A signal light stands just behind the rear top rail of a driverless cart, on a thin ear of the deck sheet. This part backs up that ear.

- The light's axis lies 25 mm behind the rail's rear face. The rail is 25 mm square, and its top is level with the underside of the deck.
- The light's foot is 46 mm across. Three M4 screws come down through foot and deck on a 34 mm circle, one of them pointing at the rail.
- A cable bush of 10 mm outside diameter passes down the axis.
- Someone may knock the light's top, 345 mm above this part, with 50 N.
- Scratches must not rust. 40 a year are needed.

The knock decides the thickness: 50 N x 345 mm is 17,250 N mm, bent into a tongue 56 mm wide. At 5 mm thick, the section through the screw hole nearest the rail sees about 80 MPa, which stainless 304 carries easily.

So the part is one flat laser-cut plate, welded with its straight edge against the rail and its top flush with the rail's. It needs no bends. The free end is a 28 mm radius round the light's axis, which leaves 5 mm outside the light's foot and no corner to catch a sleeve.

The three M4 threads are tapped straight into the 5 mm plate, so the light is fitted from above with one tool. The middle hole is 12 mm and clears the 10 mm bush by 1 mm all round, which covers some welding distortion.

The part in OpenSCAD (millimetres):

```openscad
// Light bracket.

$fn = 96;

FRAME_L = 900;
PAD_T = 5;
LIGHT_AT = [-475, -228];
LIGHT_PCD = 34;
LIGHT_HOLE = 10;
LIGHT_EAR = 56;

eps = 0.01;

module ring_of(pcd, count, start = 45) {
    for (k = [0 : count - 1])
        rotate(start + 360 * k / count)
            translate([pcd / 2, 0])
                children();
}

module ear() {
    difference() {
        union() {
            circle(d = LIGHT_EAR);
            translate([0, -LIGHT_EAR / 2])
                square(LIGHT_EAR);
        }
        // it butts on the top rail
        translate([-FRAME_L / 2 - LIGHT_AT[0], -LIGHT_EAR])
            square([LIGHT_EAR, 2 * LIGHT_EAR]);
    }
}

difference() {
    linear_extrude(PAD_T)
        ear();
    translate([0, 0, -eps])
        cylinder(r = LIGHT_HOLE / 2 + 1, h = PAD_T + 2 * eps);
    ring_of(LIGHT_PCD, 3, 0)
        translate([0, 0, -eps])
            cylinder(d = 4, h = PAD_T + 2 * eps);  // M4
}
```
